A model aircraft's nose camera needs a cover that looks like bodywork. It tilts with the camera, and the pilot sets its angle by hand. Dimensions in mm from the axis of its two 2 mm screws, at mid-width; x aft, z up.

- Mounting: flat faces at y ±16.6; screw heads Ø3.8.
- Camera beneath: x −25.8 to −4.6, 20 wide, top at z 9.65.
- Setting range: 12° nose-down, where it may rest on the camera, to 5° nose-up, where it must stop on the support arms. Their tops slope from x 3.2, z 5.3 to x 10.5, z 2.2, between y 14.2 and 16.6 on both sides.
- Room: 48 wide, z up to 27, x −28 to 36.
- Lift 0.6 N at 25 m/s. A push of 4.5 N square to a rear tip must not break it; beyond that the drives yield.
- Sun and 60 °C; 200 a year.

A thin shell does the covering: a roof falling 3° to each side, then wings falling 49.5° and swept aft, 42.5 mm across. The wall is 0.8 mm. In filament, wings this thin would split between layers, so the hood is printed in PA12 powder, which is nearly as strong across its layers and needs no supports.

The 4.5 N push decides the wing. Its root is about 12 mm wide and 18.5 mm from the tip, so a plain wall would see 4.5 × 18.5 / 1.28 = 65 MPa, against roughly 48 MPa for PA12. A keel along the lower edge, 2.4 mm deep at the root, lowers that to 38 MPa; 8 mm from the tip, where it thins, 47 MPa remains.

Two legs with 2.2 mm holes lie flat on the mounting faces, so slackened screws let the angle change. Under each wing, a tab meets the arm's slope at 5° nose-up. A 3.7 mm fin runs along the ridge for looks.

The model, in CadQuery:

```python
"""Hood."""

from math import acos, atan2, cos, degrees, hypot, radians, sin, tan
import cadquery as cq

HOOD_X, HOOD_Z = -8.8, 1.7  # hood screws, from the tilt axis
HOOD_RANGE = [-12, 5]
M2_CLEAR = 2.2
HUB_R = 4.2
YOKE_TOP = 7.4
YOKE_KNEE = -6.6
ARM_SLOPE = atan2(YOKE_TOP, YOKE_KNEE) - acos(HUB_R / hypot(YOKE_KNEE, YOKE_TOP))  # where the arm's sloping top meets its round end
ARM_OUT = 16.6
ARM_EDGE = 0.3
HOOD_WALL = 0.8  # the thinnest wall that sintered nylon allows
NOSE_X, RIDGE_Z, ROOF_FALL = -25.4, 15.7, 3
SHOULDER_Y, SHOULDER_R, SHOULDER_SPREAD, WING_FALL = 7.5, 3, 5, 49.5
WING = [(-1.1, -9, 0), (0.7, 7.8, 6), (14.3, 17.6, 4), (56.1, 13.7, 0.3), (55.3, 9.6, 2), (36.6, 3.5, 2.5), (34.8, 0, 3), (33.2, -9, 0)]
FIN_H, FIN_FLAT, FIN_L, FIN_TOP_T, FIN_ROOT_T, FIN_FOOT, FIN_LEAN = 3.7, 4.7, 21.5, 0.9, 1.7, 5, 0.3
KEEL = [(27, 0.7), (31, 2.4), (39, 2.4), (54, 0.7)]
KEEL_FOOT, KEEL_CREST = (0.3, 3.6), (1.7, 0.7)  # up the wing from its edge
LEG_R, LEG_FRONT_RISE, LEG_REAR_RISE, LEG_FILLET = 2.4, 40, 55, 0.4
HOOD_EDGE = 0.25
STOP_L, STOP_W = 2.4, 1.8


def side_plane(y):
    """A plane at y on which x and z are drawn as they stand; it faces -y."""
    return cq.Workplane("XZ", origin=(0, y, 0))


def outline(corners):
    """A polygon of (u, v, radius) corners."""
    shape = cq.Sketch().polygon([c[:2] for c in corners + corners[:1]])
    for u, v, radius in corners:
        if radius:
            shape = shape.vertices(cq.selectors.NearestToPointSelector((u, v, 0))).fillet(radius).reset()
    return shape


roof, wing, spread = radians(ROOF_FALL), radians(WING_FALL), tan(radians(SHOULDER_SPREAD))
shoulder = cq.Vector(NOSE_X, SHOULDER_Y, RIDGE_Z - SHOULDER_Y * tan(roof))
along = cq.Vector(1, spread, -spread * tan(roof)).normalized()
wing_plane = cq.Plane(shoulder, along, along.cross(cq.Vector(0, cos(wing), -sin(wing))))
length, span = WING[3][0] + 4, WING[2][1] + 4


def section(wall):
    """All that lies under the roof and the wing, wall inside their outer faces."""
    half = (wing - roof) / 2
    y = shoulder.y - wall / cos(half) * sin(roof + half)
    z = shoulder.z - wall / cos(half) * cos(roof + half)
    end_y, end_z = y + span * cos(wing), z - span * sin(wing)
    profile = outline([(y, z, SHOULDER_R - wall), (y - span, z + span * tan(roof), 0), (y - span, end_z, 0), (end_y, end_z, 0)])
    face = profile.faces().val().moved(cq.Location(cq.Plane.named("YZ", (NOSE_X, 0, 0))))
    ahead = cq.Solid.extrudeLinear(face, along * -length)
    behind = cq.Solid.extrudeLinear(face, along * length)
    return cq.Workplane(obj=behind).union(cq.Workplane(obj=ahead))


# Half of the shell: one section, drawn along the shoulder
hood = section(0).cut(section(HOOD_WALL))
# Outline of the swept wing, cut square to its face
hood = hood.intersect(cq.Workplane(wing_plane).workplane(offset=-span).placeSketch(outline(WING)).extrude(2 * span))
# The shell's edge is rounded
skin = [f for f in hood.faces().vals() if f.normalAt().z > 0.6 and f.Area() > length]
skin_edges = [e for f in skin for e in f.Edges()]
rim = [e for e in skin_edges if sum(e.isSame(other) for other in skin_edges) == 1 and e.BoundingBox().ymax > 0]
hood = hood.newObject(rim).fillet(HOOD_EDGE)

# Leg under the wing
under_wing = cq.Workplane(wing_plane).workplane(offset=-HOOD_WALL / 2).rect(4 * length, 4 * length).extrude(-2 * length)
front, rear = radians(LEG_FRONT_RISE), radians(LEG_REAR_RISE)
reach = LEG_R / cos((front + rear) / 2)
x, z = reach * sin((rear - front) / 2), -reach * cos((rear - front) / 2)
leg = (
    side_plane(ARM_OUT)
    .placeSketch(
        outline([(x, z, LEG_R), (x + span * cos(rear), z + span * sin(rear), 0), (x - span * cos(front), z + span * sin(front), 0)])
        .circle(M2_CLEAR / 2, mode="s")
    )
    .extrude(-HOOD_WALL)
    .intersect(under_wing)
)
hood = hood.union(leg)
hood = (
    hood.edges("%LINE")
    .filter(lambda e: abs(e.Center().y - ARM_OUT - HOOD_WALL) < 0.01 and e.Length() > 4 * LEG_R)
    .sort(lambda e: e.Length())[-1]
    .fillet(LEG_FILLET)
)

# Keel that stiffens the wing behind the leg
(u0, v0, _), (u1, v1, _) = WING[2:4]
ribs = []
for u, depth in KEEL:
    edge = v0 + (v1 - v0) * (u - u0) / (u1 - u0)
    corners = [(u, edge - v, -depth) for v in KEEL_CREST] + [(u, edge - v, -HOOD_WALL / 2) for v in KEEL_FOOT]
    ribs.append(cq.Wire.makePolygon([wing_plane.toWorldCoords(c) for c in corners], close=True))
hood = hood.union(cq.Workplane(obj=cq.Solid.makeLoft(ribs, True)))

# Stop under the wing: at the 5° nose-up end of the setting range, it stands on the support arm
stop = (
    side_plane(ARM_OUT - ARM_EDGE)
    .transformed(rotate=(0, 0, HOOD_RANGE[1]))
    .transformed(offset=(-HOOD_X, -HOOD_Z, 0), rotate=(0, 0, degrees(ARM_SLOPE)))
    .moveTo(HUB_R, 0)
    .rect(span, STOP_L, centered=False)
    .extrude(STOP_W)
    .intersect(under_wing)
)
hood = hood.union(stop)
hood = hood.intersect(side_plane(0).rect(4 * length, 4 * length).extrude(-2 * length))
hood = hood.mirror("XZ", union=True)

# Fin: a tapered section with a blended root and rounded edges, which runs out into the roof
top, sunk = RIDGE_Z + FIN_H, RIDGE_Z - HOOD_WALL / 2
fin = (
    cq.Workplane("YZ", origin=(NOSE_X - 1, 0, 0))
    .placeSketch(outline([(0, sunk, 0), (FIN_FOOT / 2, sunk, 0), (FIN_ROOT_T / 2, RIDGE_Z, 0.8), (FIN_TOP_T / 2, top, 0), (0, top, 0)]))
    .extrude(FIN_L + 3)
)
fin = fin.intersect(
    side_plane(0)
    .placeSketch(outline([(NOSE_X, sunk, 0), (NOSE_X + FIN_L + 1.5, sunk, 0), (NOSE_X + FIN_FLAT, top, 3), (NOSE_X - FIN_LEAN, top, 1)]))
    .extrude(-FIN_FOOT)
)
fin = (
    fin.edges()
    .filter(lambda e: e.Center().y > FIN_TOP_T / 2 - 0.01 and e.Center().z > RIDGE_Z + FIN_H / 3)
    .fillet(HOOD_EDGE)
    .mirror("XZ", union=True)
)

result = hood.union(fin)
```
